The drive tray needs a front that lets air in, shows two lamps and houses the lever and release button. Datums: drive's connector end (x), tray middle (y, right positive), drive base (z).

- Steel frame: front wall at x 150; plates above z 25.5 and below z 0.6, reaching x 174. Tapping screws, 2.9, come from behind at y -34.5 and 12, z 5; an M3 screw from the left at x 156.2, z 17.7. A right flap has a window at x 160 to 162.5, z 4.2 to 8.8.
- Lever: z 3.15 to 10.1, turns 50 degrees about x 163, y -42.5; its heel reaches y -56 through a window in the bay's left wall, x 158.8 to 165.6. Button: same height, 12 degrees about x 162, y 30.6. Both on 3 × 12 pins.
- Light pipes: 2.9 tips at y 50, z 14.7 and 20.1, ending at x 174.7.
- Rails on the frame's sides: the left one's toe reaches x 153.5 (y -53 to -50.9, z 0 to 10), the right one's x 158.5 (y 51.5 to 53, z 0 to 10.8). Below z 1.3 each has a lip 0.8 further out; the left one runs in a guide in the bay's wall.
- Bay: y -53.2 to 55.5; door at x 200.

Pulls of 30 N on the lever; 0.5 l/s of air; V-0; 200,000 a year.

Lever and button take the lower half of the front, in a slot from z 3.1 to 10.1, so the air gets the upper half. Two rows of 15 vents, 5.1 square with 1.2 webs, give about 700 mm², and 0.5 l/s passes them at 0.7 m/s.

It is moulded in PC-ABS V0. The vents, the slot, the room behind and the recesses for the frame's plates all lie along the pull; slides form the sides. The pivot pins' holes lie across it: core pins on a slide underneath form them, pass through the slot's steel and must draw before the mould opens. The front wall is 2 thick and bows out to x 180.5, short of the door.

Ribs across the slot are the stops for lever and button and the seats for their springs. Two 6 mm bosses take the tapping screws, which carry the lever's pull into the frame. The pivot pins go up into blind seats, and the frame's bottom plate shuts them in.

A barb snaps into the flap's window and keeps the bezel on until the screws are driven. Funnels behind the 3.2 lamp windows catch the pipes' tips.

The part in FreeCAD (millimetres):

```python
"""Bezel."""

import FreeCAD as App
import Part
from FreeCAD import Vector
from math import cos, radians, sin, tan

BIG_WIDTH = 101.6
SCREW_SINK = 6.3
SCREW_HOLE = 3.7
TAPPING_D = 2.9
TAPPING_LENGTH = 9.5
DRAFT = 0.6  # of moulded faces that are over 3 deep, and of the vents
SLOPE = tan(radians(DRAFT))
T = 0.61
INNER = BIG_WIDTH / 2 + 0.1
OUTER = INNER + T
FRAME_FRONT = 150
FLAP_X = (151.5, 165)
PLATE_CROWN, PLATE_R = 174.2, 260
BEZEL_SCREW, FRONT_SCREW_Y, FRONT_SCREW_Z = (156.2, 17.7), (-34.5, 12), 5
FLAP_Y = {-1: INNER - 0.3, 1: INNER}  # inner faces
BARB_X, BARB_Z = (160, 162.5), (4.2, 8.8)
RAIL_FACE = 53
PIPE_Z, PIPE_SECTION, PIPE_RISE, LAMP_Y = (13.2, 18.6), (2.2, 2.4), 1.5, 50
PIPE_Y = OUTER + 0.1 + PIPE_SECTION[0] / 2
BEZEL_REAR, BEZEL_RIGHT, BEZEL_Z = 149.3, 54.7, (0.55, 25.8)
BOW_CENTRE, BOW_R, HOLLOW_R, BOW_TURN = (65.5, -20), 115, 260, 10
FRONT_WALL, SLOT_Z, ROOM_Z, RECESS_Z = 2, (3.1, 10.1), (11.4, 23.9), (1.35, 24.75)
VENTS, VENT_FIRST, VENT_PITCH, VENT_SIZE, VENT_Z = 15, -47, 6.3, 5.1, (14.3, 21)
RECESS_Y, SIDE_OPENING = (-FLAP_Y[-1] - T - 0.2, OUTER + 0.4), (165.3, 20.2)
PIVOT, BUTTON_PIVOT = (163, -42.5), (162, 30.6)
DOWEL_D, DOWEL_LENGTH, DOWEL_Z, DOWEL_TIGHT = 3, 12, 0.95, 0.02  # ISO 2338
LEVER_BACK = 170.3
LEVER_SWING = 50
HUB_BACK = 5
HEEL = (161, 165.5, -56)  # stands in the bay wall's window, from x = 158.8 to 165.6
HEEL_FLANK = ((PIVOT[0] - HUB_BACK, PIVOT[1]), (HEEL[0], HEEL[2]))
BUTTON_SWING = 12
BUTTON_TAIL = 159
OVERTRAVEL = 0.4  # degrees that the lever goes past shut, so that the hook always drops in
COIL_X, COIL_Y, COIL_Z, COIL_D, COIL_WIRE = (155, 166.5), 39.3, 5.7, 3.6, 0.45  # button spring
LEVER_SPRING = (0.5, 2.1, 1582, 0.58, 8.5, 8)

X, Y, Z = Vector(1, 0, 0), Vector(0, 1, 0), Vector(0, 0, 1)


def polar(centre, radius, angle):
    return centre[0] + radius * cos(radians(angle)), centre[1] + radius * sin(radians(angle))


def turned(point, pivot, angle):
    x, y = point[0] - pivot[0], point[1] - pivot[1]
    c, s = cos(radians(angle)), sin(radians(angle))
    return pivot[0] + x * c - y * s, pivot[1] + x * s + y * c


def span(u0, u1, v0, v1):
    """Corners of a rectangle between two pairs of coordinates."""
    return [(u0, v0), (u1, v0), (u1, v1), (u0, v1)]


def upright(points, height=30):
    """A body that stands on z = 0, from its corners in plan."""
    outline = Part.makePolygon([Vector(x, y, 0) for x, y in points + points[:1]])
    return Part.Face(outline).extrude(Vector(0, 0, height))


def across(points):
    """A body over the whole width, from its corners in x and z."""
    outline = Part.makePolygon([Vector(x, 60, z) for x, z in points + points[:1]])
    return Part.Face(outline).extrude(Vector(0, -120, 0))


def plate_room(band, play=0):
    """The room of the frame's top and bottom plates: the band, ending in an arc."""
    centre = Vector(PLATE_CROWN - PLATE_R, 0, 0)
    disc = Part.makeCylinder(PLATE_R + play, 30, centre, Z).rotated(centre, Z, 180)
    room = upright(band).common(disc)
    corners = [
        edge for edge in room.Edges
        if edge.BoundBox.ZLength > 1 and edge.BoundBox.XMin > BEZEL_REAR + 1
    ]
    return room.makeFillet(1.2, corners)


def screw_seat(x, z):
    """Cutter for a countersunk hole in the left side face."""
    sink, hole = SCREW_SINK / 2, SCREW_HOLE / 2
    profile = [(0, -1.9), (sink, -1.9), (sink, 0), (hole, sink - hole), (hole, 1.9), (0, 1.9), (0, -1.9)]
    outline = Part.makePolygon([Vector(x + r, -RAIL_FACE + y, z) for r, y in profile])
    return Part.Face(outline).revolve(Vector(x, -RAIL_FACE, z), Y, 360)


def pipe_plan():
    """The light pipe's middle line in plan: along the rail, then in to the lamp window."""
    return [(1, PIPE_Y), (152, PIPE_Y), (161, LAMP_Y), (172.5, LAMP_Y)]


def bow(inset):
    """All that lies behind the bezel's S-shaped front less inset."""
    hollow = polar(BOW_CENTRE, BOW_R + HOLLOW_R, BOW_TURN)
    crest = [Vector(*polar(BOW_CENTRE, BOW_R - inset, angle), 0) for angle in (-22, 0, BOW_TURN)]
    dip = [Vector(*polar(hollow, HOLLOW_R + inset, 180 + BOW_TURN - angle), 0) for angle in (7, 14)]
    rear = [Vector(140, dip[1].y, 0), Vector(140, crest[0].y, 0)]
    outline = Part.Wire([
        Part.Arc(*crest).toShape(),
        Part.Arc(crest[2], dip[0], dip[1]).toShape(),
        Part.LineSegment(dip[1], rear[0]).toShape(),
        Part.LineSegment(rear[0], rear[1]).toShape(),
        Part.LineSegment(rear[1], crest[0]).toShape(),
    ])
    return Part.Face(outline).extrude(Vector(0, 0, 30))


def wedge(u0, u1, rear, narrows=1):
    """Corners of a band from u0 to u1 at x = rear that narrows (or widens, -1) toward the front by the draft."""
    lean = narrows * SLOPE * (185 - rear)
    return [(rear, u0), (185, u0 + lean), (185, u1 - lean), (rear, u1)]


def bezel_room(left, right, low, high, inset, corners):
    """A drafted body behind the bezel's front: its outside, or the room within."""
    room = bow(inset).common(upright(wedge(left, right, BEZEL_REAR)))
    for y, radius in zip((left, right), corners):
        near = Vector(175, y, 15)
        corner = min(room.Edges, key=lambda edge: (edge.CenterOfMass - near).Length)
        room = room.makeFillet(radius, [corner])
    return room.common(across(wedge(low, high, BEZEL_REAR)))


def bezel_hollow():
    """What is open to the rear: the room behind the vents, the recesses for the frame's plates, the screws' pilot holes and the lamps' funnels."""
    between = (
        across(wedge(*RECESS_Z, BEZEL_REAR, -1))
        .cut(across(span(140, FLAP_X[1] + 0.6, ROOM_Z[0] + 2, 30)))
        .cut(across(span(140, FRAME_FRONT, 0, 30)))
    )
    pilots = [
        Part.makeCone(1.2, 1.2 - TAPPING_LENGTH * SLOPE, TAPPING_LENGTH, Vector(FRAME_FRONT, y, FRONT_SCREW_Z), X)
        for y in FRONT_SCREW_Y
    ]
    # funnels lead the light pipes into their windows
    funnels = [
        Part.makeCone(2.2, 2.2 - 1.2 * tan(radians(30)), 1.2, Vector(pipe_plan()[-1][0], LAMP_Y, z + PIPE_RISE), X)
        for z in PIPE_Z
    ]
    hollow = plate_room(wedge(*RECESS_Y, BEZEL_REAR), 0.15).cut(between)
    hollow = hollow.fuse(bezel_room(RECESS_Y[0], BEZEL_RIGHT - 2, *ROOM_Z, FRONT_WALL, (2.4, 0.3)))
    for cone in pilots + funnels:
        hollow = hollow.fuse(cone)
    return hollow.removeSplitter()


def side_opening():
    """The opening in the bezel's right side, for the light pipes and the frame's flap."""
    lean = 5 * SLOPE
    opening = Part.makeWedge(
        BEZEL_REAR, INNER - 0.1, -5, -5 - lean, BEZEL_REAR - lean,
        SIDE_OPENING[0], INNER + 4.9, SIDE_OPENING[1], SIDE_OPENING[1] + lean, SIDE_OPENING[0] + lean,
    )
    return opening.fuse(upright(span(BEZEL_REAR, SIDE_OPENING[0], BEZEL_RIGHT - 0.8, INNER + 4.9)))


def heel_notch():
    """The notch in the bezel's floor for the left rail's toe."""
    return upright(span(BEZEL_REAR, 162.7, -60, T - INNER), SLOT_Z[0] + 1)


def pin_holes():
    top = DOWEL_Z + DOWEL_LENGTH + 0.1
    return Part.makeCompound([
        Part.makeCylinder((DOWEL_D - DOWEL_TIGHT) / 2, 20, Vector(x, y, top - 20), Z)
        for x, y in (PIVOT, BUTTON_PIVOT)
    ])


def vent_cutter(depth=11, radius=1.2):
    """A square with round corners that narrows by the draft, from the origin toward -x."""
    half, lean = VENT_SIZE / 2, depth * SLOPE
    middle = half - radius  # the corners' axes stay upright
    profile = [(-half, 0), (half, 0), (half - lean, depth), (lean - half, depth), (-half, 0)]
    outline = Part.makePolygon([Vector(x, -middle, z) for x, z in profile])
    bar = Part.Face(outline).extrude(Vector(0, 2 * middle, 0))
    corner = Part.makeCone(radius, radius - lean, depth, Vector(middle, middle, 0), Z, 90)
    pieces = [bar.rotated(Vector(), Z, 90)]
    pieces += [corner.rotated(Vector(), Z, angle) for angle in (0, 90, 180, 270)]
    return bar.multiFuse(pieces).removeSplitter().rotated(Vector(), Y, -90)


def rib_end(x, y, width=1.5):
    return (x, y - width / 2), (x, y + width / 2)


# ribs across the lever's slot, by their two front corners: stops, spring seats and the right wall
root, tip = HEEL_FLANK
flank = [tuple(a + (b - a) * share for a, b in zip(root, tip)) for share in (0.88, 0.58)]
seat = PIVOT[0] - LEVER_SPRING[1] - LEVER_SPRING[0] / 2
ribs = [
    [turned(corner, PIVOT, -LEVER_SWING) for corner in flank],
    *[[turned(corner, PIVOT, OVERTRAVEL) for corner in rib_end(LEVER_BACK, y)] for y in (-5, FRONT_SCREW_Y[1], 19)],
    [turned(corner, BUTTON_PIVOT, BUTTON_SWING) for corner in rib_end(COIL_X[1] - 2, COIL_Y + 3.4)],
    rib_end(seat, FRONT_SCREW_Y[0]),
    rib_end(BUTTON_TAIL, 24),
    rib_end(COIL_X[0], COIL_Y, 3.2),
    rib_end(SIDE_OPENING[0], INNER - 0.3, 2.6),
]
slot = across(wedge(*SLOT_Z, BEZEL_REAR, -1))
for left, right in ribs:
    lean = SLOPE * (left[0] - BEZEL_REAR)
    slot = slot.cut(upright([(BEZEL_REAR, left[1] - lean), left, right, (BEZEL_REAR, right[1] + lean)]))
slot = slot.cut(upright(span(SIDE_OPENING[0], SIDE_OPENING[0] + 2, INNER - 1.6, 60)))
# bosses for the two screws that take the lever's pull
boss_r, boss_length = TAPPING_D + 0.1, seat - BEZEL_REAR
for y in FRONT_SCREW_Y:
    slot = slot.cut(
        Part.makeCone(boss_r, boss_r - boss_length * SLOPE, boss_length, Vector(BEZEL_REAR, y, FRONT_SCREW_Z), X)
    )

bezel = (
    bezel_room(-RAIL_FACE - 0.07, BEZEL_RIGHT, *BEZEL_Z, 0, (4, 1))
    .cut(bezel_hollow())
    .cut(slot)
    .cut(side_opening())
    .cut(heel_notch())
)

# two rows of vents, and the lamp windows
vent = vent_cutter()
vents = Part.makeCompound([
    vent.translated(Vector(BOW_CENTRE[0] + BOW_R, VENT_FIRST + i * VENT_PITCH, z))
    for i in range(VENTS) for z in VENT_Z
])
windows = Part.makeCompound([
    Part.makeCylinder(1.6, 14, Vector(185 - 14, LAMP_Y, z + PIPE_RISE), X) for z in PIPE_Z
])
bezel = bezel.cut(vents).cut(windows).cut(screw_seat(*BEZEL_SCREW))
barb = upright([
    (BARB_X[0] + 0.2, INNER - 0.1),
    (BARB_X[1] - 0.1, INNER - 0.1),
    (BARB_X[1] - 0.1, OUTER - 0.1),
    (BARB_X[1] - 0.6, OUTER - 0.1),
], 2.4).translated(Vector(0, 0, BARB_Z[1] - 0.3 - 2.4))
bezel = bezel.fuse(barb)

# peg in the button's spring, and blind seats for the two pins
peg_r = COIL_D / 2 - COIL_WIRE - 0.15
peg = Part.makeCone(peg_r, peg_r - 2.5 * tan(radians(3)), 2.5, Vector(COIL_X[0], COIL_Y, COIL_Z), X)
bezel = bezel.fuse(peg)
for x, y in (PIVOT, BUTTON_PIVOT):
    pin_seat = (
        upright(wedge(y - 2.7, y + 2.7, x - DOWEL_D, -1))
        .common(across(wedge(ROOM_Z[0] - 0.5, DOWEL_Z + DOWEL_LENGTH + 0.8, x - DOWEL_D, -1)))
        .common(bow(FRONT_WALL - 0.1))
    )
    bezel = bezel.fuse(pin_seat)
bezel = bezel.cut(pin_holes())

result = bezel.removeSplitter()
Part.show(result)
```
